- Drives a robot's waist: it sits on the servo motor and turns a large gear beside it.
- Datum: the motor's flange face; distances run along the shaft.
- Shaft: 19 mm diameter, with a 6 mm key. It has a shoulder at 5 mm, ends at 40 mm and has an M6 thread in its end.
- Mating gear: 93 teeth, module 1.5, 20° pressure angle, 16 mm wide, lying from 25 to 41 mm. The axes are 88.5 mm apart.
- The motor is lowered in with this part already on it, through a 46 mm bore.
- 3,000 rpm, often reversing; 14 N·m at peak. Play in the teeth shows at the spray gun, but they must never bind.
- Runs in grease. 300 a year.

Centre distance and mating gear leave one tooth count: 2 × 88.5 / 1.5 − 93 = 25. The tip diameter is then 40.5 mm, which passes the 46 mm bore with 2.75 mm all round.

The teeth are 18 mm wide and span the whole 16 mm gear. Behind them a plain hub of 30 mm diameter reaches back to the shaft's shoulder. It leaves 2.7 mm of steel over the keyway. The whole length is 36 mm, from 5 to 41 mm: 1 mm past the shaft's end, so an end washer clamps the pinion and not the shaft.

At 14 N·m the teeth carry 14 / 0.01875 = 750 N, or about 90 MPa at the root. Strength is ample, but the flanks meet at 5.9 m/s and reverse constantly, so I want them hard against wear. The blank is turned from 16MnCr5, broached, hobbed and case hardened, and the bore is ground afterwards. Each tooth is thinned by 0.1 mm for running play.

The model, in build123d:

```python
"""Pinion. Its hub's end, on the shaft's shoulder, is z = 0, which lies 5 mm from the motor's flange face; z runs toward the shaft's end."""

import math
from typing import NamedTuple
from build123d import *

UP = (0, 0, 1)
LEAD = 0.8  # lead-in chamfer of the teeth, at the end that enters the gear first


def polar(radius, angle, u=0, v=0):
    return u + radius * math.cos(math.radians(angle)), v + radius * math.sin(math.radians(angle))


def ring(circle, count, start=0):
    return [polar(circle / 2, start + 360 * k / count) for k in range(count)]


def turned(profile, plane=Plane.XY):
    """A round body about the normal of plane, from corners (radius, height) or (radius, height, fillet)."""
    with BuildPart() as body:
        with BuildSketch(Plane.XZ) as section:
            with BuildLine():
                Polyline(*[corner[:2] for corner in profile], close=True)
            make_face()
            for r, h, *radius in profile:
                if radius:
                    fillet(section.vertices().sort_by_distance((r, h, 0))[0], radius[0])
        revolve(axis=Axis.Z)
    return body.part.moved(plane.location)


def chamfered(profile):
    """A turned profile in which corners (radius, height, size) are chamfered."""
    points = []
    for before, (r, h, *size), after in zip(profile[-1:] + profile, profile, profile[1:] + profile[:1]):
        for other in (before, after) if size else ():
            step = Vector(other[0] - r, other[1] - h).normalized() * size[0]
            points.append((r + step.X, h + step.Y))
        points += [] if size else [(r, h)]
    return points


class Servo(NamedTuple):
    """A housed AC servo motor with brake and encoder. In its own frame, its flange face is z = 0 and its shaft points up."""
    rating: str
    size: float
    pilot: float
    pilot_h: float
    circle: float
    screw: int
    flange_t: float
    stator_l: float
    brake_l: float
    encoder_l: float
    encoder_d: float
    shaft_d: float
    shaft_l: float
    key: float
    cable: float
    grams: int
    screws: int = 4
    nose: float = 2  # how far the plug stands past its socket, in cable diameters

    def holes(self):
        return ring(self.circle, self.screws, 45)

    def outlet(self):
        """Where the cable leaves the plug, along y."""
        return Vector(max(self.size / 2 - 0.7 * self.cable, self.encoder_d / 2 + 0.8 * self.cable), self.nose * self.cable, -self.stator_l - self.brake_l - self.encoder_l / 2)

    def end_screw(self):
        return 6 if self.shaft_d > 12 else 3


WAIST_MOTOR = Servo("1.5 kW, 4.8 N m, 3000 rpm, brake 5 N m", 90, 80, 3, 100, 6, 10, 96, 38, 24, 58, 19, 40, 6, 10, 5400)
MODULE = 1.5
PINION_TEETH = 25
BACKLASH = 0.1
PINION_HUB, PINION_HUB_L, PINION_L = 30, 18, 36
PINION = chamfered([(WAIST_MOTOR.shaft_d / 2, 0, 0.5), (PINION_HUB / 2, 0, 0.5), (PINION_HUB / 2, PINION_HUB_L), (MODULE * (PINION_TEETH + 2) / 2, PINION_HUB_L, 0.5),
                    (MODULE * (PINION_TEETH + 2) / 2, PINION_L, LEAD), (WAIST_MOTOR.shaft_d / 2, PINION_L, 0.5)])


def gear_outline(teeth):
    """Involute teeth of 20 degrees; one is centred on x."""
    pitch_r = MODULE * teeth / 2
    base_r, root_r, tip_r = pitch_r * math.cos(math.radians(20)), pitch_r - 1.25 * MODULE, pitch_r + MODULE

    def half(r):
        roll, at_pitch = math.acos(min(1, base_r / r)), math.radians(20)
        return math.degrees((math.pi * MODULE - 2 * BACKLASH) / (4 * pitch_r) + math.tan(at_pitch) - at_pitch - math.tan(roll) + roll)

    start_r, step = root_r + 0.35 * MODULE, 360 / teeth
    with BuildLine() as tooth:
        for side in (-1, 1):
            ThreePointArc(*[polar(r, side * half(r)) for r in (start_r, pitch_r, tip_r)])
        Line(polar(tip_r, -half(tip_r)), polar(tip_r, half(tip_r)))
        ThreePointArc(polar(start_r, half(start_r)), polar(root_r, step / 2), polar(start_r, step - half(start_r)))
    return Face(Wire([edge.rotate(Axis.Z, k * step) for k in range(teeth) for edge in tooth.edges()]))


def keyway_reach(motor):
    """From the axis to the floor of a DIN 6885 keyway in a hub."""
    return motor.shaft_d / 2 + 0.4 * motor.key + 0.4


def cut_keyway(motor, start, end):
    with Locations((0, 0, start)):
        Box(keyway_reach(motor), motor.key, end - start, align=(Align.MIN, Align.CENTER, Align.MIN), mode=Mode.SUBTRACT)


with BuildPart() as pinion:
    extrude(gear_outline(PINION_TEETH), amount=PINION_L, dir=UP)
    add(turned(PINION), mode=Mode.INTERSECT)
    cut_keyway(WAIST_MOTOR, 0, PINION_L)

result = pinion.part
```
